This seal keeps road spray out of the joint of a plastic servo case at up to 80 °C, 40,000 a year, and must stay in the upper half while that is handled upside down or upright. It lies in a groove 1.5 mm wide and 1.4 mm deep and bears on a flat rim, except at the right wall, where it crosses a rubber wire grommet that stands 0.3 mm proud of the rim until the case shuts: between y = -3.8 and 3.8 under the seal's whole width, and out to y = ±5.3 under its outer third, where the grommet's 9.5 mm wide tongue sits in a 10.6 mm keyway; the groove's inner edge runs 2.3 mm inside a case outline with corners at (-19.8, -22.8), (22.6, -22.8), (22.6, -19.7), (44.3, -19.7), (44.3, 14.6), (42.4, 24.5), (37.4, 26.5), (13, 26.5), (3, 22.8) and (-19.8, 22.8), joined with an 18 mm radius about (22.6, -8.2). The left corners are rounded by 4.8 mm and the bends at (44.3, 14.6), (13, 26.5) and (3, 22.8) by 15, and the edge passes inside 5 mm radii about screws at (-15, ±17.3), (39, -19.7) and (37.4, 24.5), blended by 1.6 mm.

A round cord would have to be coaxed round the screw columns, so I mould the ring to the groove's path. Nitrile suits spray, oil and 80 °C.

The section is 1 mm wide and 1.75 mm high. When the case shuts on the 1.4 mm groove, it is squeezed by 0.35 mm, or 20 %; over the grommet the two rubbers share 0.65 mm. Its 1.75 mm² then lies in a groove of 2.1 mm², so the rubber has room to spread and the faces can meet. Across the middle of a pip the section is 2.47 mm², more than the groove holds, but over the pip's length the surplus is only 0.13 mm³, which finds room in the groove within 0.2 mm on either side.

A ring narrower than its groove would drop out of the upper half. Fourteen round pips, 1.8 mm across, wedge it in the 1.5 mm width. They are only 0.9 mm high and sit at the groove's floor, so the face that seals stays plain all round. The ring is compression moulded and parts at its upper edges, which keeps flash off that face too.

The model, in CadQuery:

```python
"""Case seal."""

import math
import cadquery as cq


def polar(radius, angle, centre=(0, 0)):
    return centre[0] + radius * math.cos(math.radians(angle)), centre[1] + radius * math.sin(math.radians(angle))


WALL = 2.3
X_LEFT, X_RIGHT, Y_SIDE, CORNER_R = -19.8, 44.3, 22.8, 4.8
Y_REAR, REAR_STEP = 26.5, (3, 13)  # the rear wall steps out between these two x positions
RIGHT_BEND_Y = 14.6
MOTOR_AT = polar(24, -20)
BULGE_R = 18
COLUMN_R, COLUMN_INSIDE_R = 5.3, 5
LEFT_SCREW, FRONT_SCREW, REAR_SCREW = (-15, 17.3), (X_RIGHT - COLUMN_R, -19.7), (37.4, 24.5)
CASE_SCREWS = [(LEFT_SCREW[0], -LEFT_SCREW[1]), FRONT_SCREW, REAR_SCREW, LEFT_SCREW]
GROOVE_W = 1.5
SEAL_W = 1
SEAL_H = 1.75
PIP_D, PIP_H, PIPS = 1.8, 0.9, 14  # pips wedge the seal in its groove while the cover is handled


def round_corners(outline, corners):
    for x, y, radius in corners:
        if radius:
            corner = min(outline.Vertices(), key=lambda v: math.dist((v.X, v.Y), (x, y)))
            outline = outline.fillet2D(radius, [corner])
    return outline


def rounded_polygon(*corners):
    """Corners (x, y, radius), counter-clockwise."""
    outline = cq.Wire.makePolygon([cq.Vector(x, y, 0) for x, y, _ in corners], close=True)
    return round_corners(outline, corners)


def grown(outline, amount):
    """An outline of lines and arcs, offset outward by that much."""
    return outline.offset2D(amount)[0]


def plate(*outlines, height=1):
    return cq.Workplane("XY").add(list(outlines)).toPending().extrude(height)


def wall_outline():
    body = plate(rounded_polygon(
        (X_LEFT, -Y_SIDE, CORNER_R), (MOTOR_AT[0], -Y_SIDE, 0), (MOTOR_AT[0], FRONT_SCREW[1], 0), (X_RIGHT, FRONT_SCREW[1], 0),
        (X_RIGHT, RIGHT_BEND_Y, 15), (*polar(COLUMN_R - 0.3, 0, REAR_SCREW), 0), (REAR_SCREW[0], Y_REAR, 0),
        (REAR_STEP[1], Y_REAR, 15), (REAR_STEP[0], Y_SIDE, 15), (X_LEFT, Y_SIDE, CORNER_R)))
    bulge = cq.Workplane("XY").pushPoints([MOTOR_AT]).circle(BULGE_R).extrude(1)
    outline = body.union(bulge).faces("<Z").wires().val()
    return round_corners(outline, [(*polar(BULGE_R, -126, MOTOR_AT), 0.6), (*polar(BULGE_R, -40, MOTOR_AT), 0.6)])


def room_outline():
    """The inside of the housing: it passes the screw columns on their inner side, and so does the seal."""
    columns = cq.Workplane("XY").pushPoints(CASE_SCREWS).circle(COLUMN_INSIDE_R).extrude(1)
    outline = plate(grown(wall_outline(), -WALL)).cut(columns).faces("<Z").wires().val()
    corners = [v for v in outline.Vertices() if any(math.dist((v.X, v.Y), at) < COLUMN_INSIDE_R + 0.01 for at in CASE_SCREWS)]
    return outline.fillet2D(1.6, corners)


def pip_points(path):
    """Evenly spaced along the path, counted from the rear end of its straight left side."""
    left = min(path.Edges(), key=lambda edge: edge.Center().x)
    middle = left.Center()
    on_left = next(k / 20 for k in range(20) if abs(path.positionAt(k / 20).x - middle.x) < 1e-5)
    to_end = middle.y + left.Length() / 2 - path.positionAt(on_left).y
    start = on_left + math.copysign(to_end, path.tangentAt(on_left).y) / path.Length()
    points = [path.positionAt((start + (k + 0.5) / PIPS) % 1) for k in range(PIPS)]
    return [(point.x, point.y) for point in points]


room = room_outline()
seal = plate(grown(room, (GROOVE_W + SEAL_W) / 2), grown(room, (GROOVE_W - SEAL_W) / 2), height=SEAL_H)
pips = (
    cq.Workplane("XY")
    .workplane(offset=SEAL_H)
    .pushPoints(pip_points(grown(room, GROOVE_W / 2)))
    .circle(PIP_D / 2)
    .extrude(-PIP_H)
)

result = seal.union(pips)
```
